- Keeps particles off the inlet valve of a small vacuum pump head. All the air drawn in must pass through it.
- It lies in a well in the head. Datum: the well's raised floor, z = 0, with x and y from the head's centre.
- Well outline, half of it: (2, 10.6), (5.7, 14.3), (5.7, 18.3), (32.3, 18.3), (32.3, 14), (35.5, 10.8), (39, 10.8); mirrored about y = 0.
- A screw boss stands in the well at (14, 8), 7 mm across at its foot and 6.6 at its top.
- The air leaves below, through a trough 15 mm wide and a 7 mm port.
- The cover has an opening of about 10 cm² above. Its ledge overlaps the well's long sides by 2.3 mm, at z = 3.3.
- Flow: about 37 L/min of dry air, in pulses.
- A technician changes it every 5,000 hours, from above and without grease.
- 6,000 a year, two in each pump.

Air takes the easiest way, so the edge matters as much as the filter itself. Soft open-cell foam can seal its own edge without a frame or adhesive, and a steel-rule die cuts it from sheet in one stroke.

The outline is the well's, enlarged by 0.3 mm all round, so the foam presses against the walls. The hole for the boss is 6.5 mm, smaller than the boss even at its 6.6 mm top, and grips it in the same way.

The sheet is 4 mm thick. Where the cover's ledge lies over the raised floor there is 3.3 mm, so the cover squeezes the foam by 0.7 mm and holds it down. Between the ledges it stays open.

Filling the whole well keeps the air slow. Through 10 cm², 37 L/min moves at 620/10 = 62 cm/s; through the 7 mm port alone it runs at 16 m/s. The foam also bridges the trough, so air from its outer part can reach the port underneath.

The part in OpenSCAD (millimetres):

```openscad
// Inlet filter.

$fn = 96;

VALVE_X = 14;
VALVE_Y = 8;
VALVE_BOSS = 7;
WELL = [[2, 10.6], [5.7, 14.3], [5.7, 18.3], [32.3, 18.3], [32.3, 14], [35.5, 10.8], [39, 10.8]];
FILTER_T = 4;
eps = 0.01;

// The outline of a valve room on the +X side; it passes round the cover's screws.
module window(half = WELL) {
    r = 1.6;
    offset(r = -r) offset(delta = r)  // inner corners
        offset(r = r) offset(delta = -r)  // outer corners
            polygon(concat(
                [for (p = half) [p[0], -p[1]]],
                [for (i = [len(half) - 1 : -1 : 0]) half[i]]
            ));
}

// open cells; it is cut over size, so that its edge seals in the well
module foam() {
    difference() {
        linear_extrude(height = FILTER_T)
            offset(r = 0.3) window();
        translate([VALVE_X, VALVE_Y, -eps])
            cylinder(r = VALVE_BOSS / 2 - 0.25, h = FILTER_T + 2 * eps);
    }
}

foam();
```
